A forearm crutch telescopes to suit its user. Design the lowest tube, which carries the rubber foot and offers two lengths 100 mm apart.

Datum: the lower end of the tube above.

- That tube has a 19.2 mm bore. A 5 mm spring stud locks through both its walls, 25 mm above the datum.
- Another stud's spring hangs inside it, down to 215 mm above the datum.
- The floor is 480 mm below the datum at the long setting and 380 mm at the short one.
- The foot's socket has a 19.4 mm bore. It supports the tube's end 35 mm above the floor.
- Load: 500 N along the crutch, which is about 990 mm long from grip to floor.
- 160 a year.

Nothing here needs more than a straight tube with holes, so it is 6061-T6 tube, sawn, drilled and anodised.

The outside is 19 mm, which slides in the 19.2 mm bore and fits the foot. The stud decides the wall: at 2 mm, 500 N over two walls and a 5 mm stud is 25 MPa. If the whole 990 mm were this tube, it would buckle only at about 2.7 kN.

Length follows from the two settings. At the long one the tube starts 445 mm below the datum, and I let it reach 110 mm into the tube above to keep the joint stiff. That makes 555 mm. At the short setting the top rises to 210 mm, 5 mm short of the hanging spring, so it can't be much longer.

Two 5.2 mm cross holes, 85 and 185 mm from the top, take the studs.

The part in build123d (millimetres):

```python
"""Crutch lower tube, as at the long setting. z runs up from the grip: the datum, the lower end of the tube above, is at z = -510."""

from build123d import *

CUT = Mode.SUBTRACT
CRUTCH_LENGTH = 990
CRUTCH_TUBES = {"upper": (25, 1.4, -335, 30), "middle": (22, 1.4, -510, -230), "lower": (19, 2, 35 - CRUTCH_LENGTH, -400)}  # diameter, wall, from, to
CRUTCH_HOLE, CRUTCH_HOLES = 5.2, [(0, -130 - 25 * k) for k in range(7)]
CRUTCH_PINS = (CRUTCH_HOLES[5][1], -485, -585)  # the lower tube's second button shortens it by 100: the grip sets from 765 to 1015


def plane(axis, level=0.0):
    """The sketch plane across an axis: (y, z) across x, (x, z) across y, (x, y) across z."""
    return {"x": Plane.YZ.offset(level), "y": Plane.XZ.offset(-level), "z": Plane.XY.offset(level)}[axis]


def unit(axis):
    """The direction of "x", "-y" and so on."""
    return Vector(*(float(name == axis[-1]) for name in "xyz")) * (-1 if axis[0] == "-" else 1)


def disc(d, at=(0, 0)):
    return Pos(*at) * Face(Wire.make_circle(d / 2))


def holes(axis, start, end, d, spots=((0, 0),), mode=CUT):
    extrude([plane(axis, min(start, end)) * disc(d, spot) for spot in spots], abs(end - start), dir=unit(axis), mode=mode)


def bosses(axis, start, end, d, spots=((0, 0),)):
    holes(axis, start, end, d, spots, Mode.ADD)


def ring(bore, d, start, end):
    with BuildPart() as part:
        bosses("z", start, end, d)
        holes("z", start, end, bore)
    return part.part


name = "lower"
pins = CRUTCH_PINS[1:]

d, wall, bottom, top = CRUTCH_TUBES[name]
with BuildPart() as tube:
    add(ring(d - 2 * wall, d, bottom, top))
    holes("x", -d, d, CRUTCH_HOLE, [(0, z) for z in pins])

result = tube.part
```
